The spring that closes a prosthetic hand needs a fixed point to pull on. Your part stands on the hand's back plate, whose inner face is zero; the plate has a 3.2 mm hole for an M3 screw from behind. Opposite, a lobe of the hand's base fills 20.5 to 25 mm and offers a 4.1 mm hole in line.

The spring's end is an eye, 6.4 mm inside, of 2.1 mm wire. It is slipped on from the far end before the base is fitted, and has to stay at 11.4 mm while it pulls sideways with 94 N, rising to 164 N each time the hand opens. The eye turns a little as it does so. There is sweat in the glove. Yearly need: 600.

Held at the back plate alone, the post would tip with 164 x 11.4 = 1,870 N mm on a single M3 screw. So it uses the base as well: a 4 mm tip, 4 mm long, enters the lobe's hole, and the post becomes a beam held at both ends.

The body is 6 mm, which the eye passes, and ends at 20.2 mm, 0.3 mm short of the lobe. A groove at 11.4 mm, with a 1.25 mm radius for the 1.05 mm of the wire, goes down to 4.6 mm and keeps the eye in place. Bending there is about 910 / 9.6 = 95 MPa. The M3 hole is drilled blind and ends at 7.8 mm, so the groove's section is solid.

All of it is turned from 303 stainless and passivated for the damp glove. The tip has a 0.5 mm chamfer to find its hole.

The part in build123d (millimetres):

```python
"""Anchor post."""

from math import asin, atan2, cos, degrees, dist, radians, sin, tan
from build123d import *

EDGE = 0.3  # broken edge
LEAD = 0.5  # lead-in chamfer
FLOAT = 0.3  # gap between the body and the lobe of the base
M3 = 3
M3_PITCH = 0.5
M3_CORE = M3 - M3_PITCH
BASE_DEPTH = 25
TONGUE_T = 4.5
POST_D = 6
POST_THREAD_L, POST_DRILL_L = 6, 7
ANCHOR_TIP_D = 4
ANCHOR_TIP_L = 4
ANCHOR_L = BASE_DEPTH - TONGUE_T - FLOAT
HOOK_Z, HOOK_GROOVE_D, HOOK_GROOVE_R = -1.1, 4.6, 1.25  # the spring's eyes slip over the ends of the posts
HUB = "hub"


def polar(r, angle, centre=(0, 0)):
    return (centre[0] + r * cos(radians(angle)), centre[1] + r * sin(radians(angle)))


def heading(a, b):
    return degrees(atan2(b[1] - a[1], b[0] - a[0]))


def point_length(diameter, angle=118):
    """How far a drill's point runs ahead of its full diameter."""
    return diameter / 2 / tan(radians(angle / 2))


def seen_from(origin, point):
    return (point[0] - origin[0], point[1] - origin[1], *point[2:])


def outline(nodes, origin=(0, 0)):
    """A face, anticlockwise through corners (x, y, radius) and round hubs (x, y, radius, HUB)."""
    nodes = [seen_from(origin, node) for node in nodes]
    wrap = [node[2] if HUB in node else 0 for node in nodes]
    ways = [heading(a, b) - degrees(asin((rb - ra) / dist(a[:2], b[:2]))) for a, b, ra, rb in zip(nodes, nodes[1:] + nodes[:1], wrap, wrap[1:] + wrap[:1])]
    arcs = []
    for node, into, out in zip(nodes, ways[-1:] + ways, ways):
        radius = node[2]
        if HUB in node:
            bend, centre = (out - into) % 360, node[:2]
        else:
            bend = (out - into + 180) % 360 - 180
            radius *= 1 if bend > 0 else -1
            centre = polar(radius / cos(radians(bend / 2)), into + bend / 2 + 90, node)
        arcs.append([polar(radius, into + bend * part - 90, centre) for part in (0, 0.5, 1)])
    with BuildSketch(mode=Mode.PRIVATE) as sketch:
        with BuildLine():
            for arc, following in zip(arcs, arcs[1:] + arcs[:1]):
                if dist(arc[0], arc[2]) > 1e-6:
                    ThreePointArc(*arc)
                Line(arc[2], following[0])
        make_face()
    return sketch.sketch


def half_section(*points):
    """The face to revolve about Z, through (diameter, z); a third number rounds that corner."""
    return Plane.XZ * outline([(d / 2, z, *(rest or [0])) for d, z, *rest in points])


def tapped_blind(end, way):
    """The inside of a blind hole tapped M3, from its point on the axis out to that end."""
    return [(0, end + way * (POST_DRILL_L + point_length(M3_CORE))), (M3_CORE, end + way * POST_DRILL_L), (M3_CORE, end + way * POST_THREAD_L), (M3, end + way * POST_THREAD_L), (M3, end)]


end = ANCHOR_L + ANCHOR_TIP_L
with BuildPart() as post:
    revolve(half_section(*tapped_blind(0, 1), (POST_D - 2 * EDGE, 0), (POST_D, EDGE), (POST_D, ANCHOR_L), (ANCHOR_TIP_D, ANCHOR_L), (ANCHOR_TIP_D, end - LEAD), (ANCHOR_TIP_D - 2 * LEAD, end), (0, end)), Axis.Z)
    with Locations((0, 0, BASE_DEPTH / 2 + HOOK_Z)):
        Torus(HOOK_GROOVE_D / 2 + HOOK_GROOVE_R, HOOK_GROOVE_R, mode=Mode.SUBTRACT)

result = post.part
```
